The gripper of a soft arm needs a light frame that goes round things up to 70 mm across and backs five soft gripping pouches. From the middle of the opening, with its axis upright, the pouches' backs stand 50 mm out at 72° steps, and each needs a flat face to be fixed to. An oval neck, 50 by 46 mm, joins behind one of these faces, 73 mm from the axis and 3 mm below mid-height. A 4 mm air tube must reach the inside at the face 144° round from the neck's, counter-clockwise from above, 27.5 mm past its middle the same way and 2 mm up, without losing the frame's own air. That air, at 50 kPa, comes from the neck. The pouches press outward as they grip 1.6 kg. Build 20 a year.

A hoop of plastic would be hard near the wearer's hands. An air-filled ring at 50 kPa is light and gives way when knocked.

Cloth sealed flat as a straight tube doesn't close to a ring, since its outside must be longer than its inside. I let the outside open into five lobes at the corners between the pouches. One strip of 0.3 mm TPU-coated nylon, with five equal pairs of points, is sealed and lapped to itself.

The lobes reach 80 mm from the axis and run from 49 mm above the middle to 57 below. Their depth stiffens the ring. The blunt tops lean in to 43 mm from the axis, which still leaves 86 mm for a 70 mm object.

Between the lobes the ring's inner side is flat in the middle, for the pouches' welds. A collar meets the neck. If it ended where the neck joins, 73 mm from the axis, it would stand 4 mm out from the ring's back at the middle, but at its two sides the lobes would leave little more than 1 mm of it clear, too little for a 6 mm weld. So it runs 5 mm on inside the neck, to 78 mm from the axis, and little more than 6 mm is clear at the sides. I ask the neck's designer to keep the neck's last 5 mm before the joint free of folds and close round the collar, so that the weld lies flat, and to let the neck's edge run 1 mm on past the joint, to 72 mm from the axis, so that the two overlap by the weld's 6 mm. The air tube passes through a sealed 7 mm eyelet, so the chamber stays whole.

The part in FreeCAD (millimetres):

```python
"""Cuff."""

import math
import FreeCAD as App
import Part
from FreeCAD import Vector

CLOTH = 0.3
COLLAR = (25, 23)
COLLAR_END = 78  # 5 inside the neck, which joins at 73: beside the collar the lobes come almost to 72, and the weld is 6 wide
COLLAR_AT = -3
SIDES, BORE = 5, 100  # the cuff's lobes, and the opening between its inner faces
CUFF_SECTIONS = (  # by the angle from a lobe's ridge: (radius, height) from the belly over the top and round
    (0, ((80, 5), (77, 22), (69, 37), (59, 49), (49, 47), (43, 39), (51, 24), (58, 5), (58, -18), (57, -40), (60, -57), (69, -39), (77, -19))),
    (7, ((79.3, 4), (76, 21), (69, 35), (60, 46), (51, 45), (46, 37), (52, 23), (57, 5), (58, -17), (57, -36), (61, -49), (70, -36), (77, -18))),
    (15, ((77, 1), (75, 16), (70, 27), (63, 35), (57, 34), (54, 29), (55, 18), (55, 4), (55, -14), (56, -29), (61, -38), (70, -32), (76, -17))),
    (25, ((71, -2), (69, 11), (66, 19), (61, 24), (56, 24), (52, 20), (50, 13), (49, 1), (49, -12), (53, -25), (59, -32), (67, -28), (71, -16))),
    (36, ((69, -3), (67, 9), (64, 17), (59, 21), (54, 22), (50, 19), (48, 12), (47, 1), (47, -12), (51, -25), (58, -31), (65, -27), (69, -16))))
CUFF_FLAT, CUFF_FLAT_AT = (46, 52), -2  # width and height of the cut that flattens the inner face for a pouch's weld, and the height of its middle; the flat it leaves is smaller
RING_AT = 2
RING_OFF = 4
RING_SPOUT = 25
EYELET = 7  # bore of the sealed eyelet through which the air tube comes in
PORT_BODY = 5

X, Y, Z = Vector(1, 0, 0), Vector(0, 1, 0), Vector(0, 0, 1)


def eased(table, steps=2):
    """So many rows for each step of a table, on curves that pass through its numbers and never overshoot them."""
    rates = [[b - a for a, b in zip(*pair)] for pair in zip(table, table[1:])]
    slopes = [rates[0], *([2 * p * q / (p + q) if p * q > 0 else 0 for p, q in zip(*pair)] for pair in zip(rates, rates[1:])), rates[-1]]
    return [*([a + t * t * (3 - 2 * t) * rate + t * (1 - t) * ((1 - t) * p - t * q) for a, rate, p, q in zip(*step)]
              for step in zip(table, rates, slopes, slopes[1:]) for t in (k / steps for k in range(steps))), table[-1]]


def oval(wide, high, full=2, count=16):
    """Points round an oval of these half sizes: full is 2 for an ellipse, and more for a squarer one."""
    turns = [k * math.tau / count for k in range(count)]
    reach = [(abs(math.cos(t)) ** full + abs(math.sin(t)) ** full) ** (-1 / full) for t in turns]
    return [(wide * r * math.cos(t), high * r * math.sin(t)) for t, r in zip(turns, reach)]


def inward(points):
    """At each point of a closed outline, the way into it."""
    ring = [Vector(*p) for p in points]
    hand = math.copysign(1, sum(a.cross(b).z for a, b in zip(ring, ring[1:] + ring[:1])))
    return [Vector(0, 0, hand).cross(after - before).normalize() for before, after in zip(ring[-1:] + ring, ring[1:] + ring[:1])]


def shrunk(points, inset):
    return [Vector(*p) + way * inset for p, way in zip(points, inward(points))]


def section(place, points):
    """A smooth outline through points."""
    ring = Part.BSplineCurve()
    ring.interpolate(Points=[place.multVec(p) for p in points], PeriodicFlag=True,
                     Parameters=[float(k) for k in range(len(points) + 1)])
    return Part.Wire([ring.toShape()])


def closer(rows):
    """Rows (angle, outline) with one more between each two: a loft through few and uneven sections bulges."""
    table = [[math.cos(math.radians(angle)), math.sin(math.radians(angle)), *(n for p in points for n in p)] for angle, points in rows]
    return [(math.degrees(math.atan2(row[1], row[0])), list(zip(row[2::2], row[3::2]))) for row in eased(table)]


def puffed(rows, inset):
    """A pouch's body through rows (angle, outline), less inset all round. At both ends it fits another pouch."""
    rows = [(App.Placement(Vector(), App.Rotation(Z, angle) * App.Rotation(X, 90)), points) for angle, points in closer(rows)]
    wires = []
    for k, (place, points) in enumerate(rows):
        near, outline = [rows[n] for n in (k - 1, k + 1) if 0 <= n < len(rows)], []
        for j, (p, way) in enumerate(zip(points, inward(points))):
            slant = 1
            if len(near) == 2:
                steps = [place.inverse().multVec(other.multVec(Vector(*ring[j]))) - Vector(*p) for other, ring in near]
                slant = sum(min(math.hypot(1, step.dot(way) / step.z), 2.5) for step in steps) / len(steps)
            outline.append(Vector(*p) + way * (inset * slant))
        wires.append(section(place, outline))
    return Part.makeLoft(wires, True, False, False, 8)


ALONG = App.Rotation(Y, 90) * App.Rotation(Z, 90)  # turns a sketch's z along x, and its y along z
SIDE_SEATS = [App.Placement(Vector(), App.Rotation(Z, 360 * k / SIDES - 90)) * App.Placement(Vector(0, -BORE / 2, 0), App.Rotation())
              for k in range(SIDES)]
FED_SIDE = 2
SIDE_ANGLE = 360 / SIDES
CUFF_ROWS = [*CUFF_SECTIONS, *((SIDE_ANGLE - a, p) for a, p in CUFF_SECTIONS[-2::-1])]
GRIP_PORT = SIDE_SEATS[FED_SIDE] * App.Placement(Vector(RING_SPOUT, RING_OFF, RING_AT), App.Rotation())


def cuff(inset):
    """One pleated tube, closed to a ring. Each pleat opens as a lobe, blunt above and pointed below."""
    side = puffed(CUFF_ROWS, inset)
    body = side.multiFuse([side.rotated(Vector(), Z, SIDE_ANGLE * k) for k in range(1, SIDES)])

    wide, high = CUFF_FLAT[0] + 2 * inset, CUFF_FLAT[1] + 2 * inset
    flat = Part.makeBox(wide, BORE / 8, high, Vector(-wide / 2, -inset, CUFF_FLAT_AT - high / 2))
    body = body.cut([flat.transformed(seat.toMatrix()) for seat in SIDE_SEATS])

    collar = section(App.Placement(Vector(-COLLAR_END, 0, COLLAR_AT), ALONG), shrunk(oval(*COLLAR), inset))
    body = body.fuse(Part.Face(collar).extrude(Vector(COLLAR_END - BORE / 2 - 8, 0, 0)))

    port = Part.makeCylinder(EYELET / 2 + inset, BORE / 2, Vector(PORT_BODY / 2, 0, 0), Vector(0, -1, 0))
    return body.cut(port.transformed(GRIP_PORT.toMatrix()))


result = cuff(0).cut(cuff(CLOTH))
Part.show(result)
```
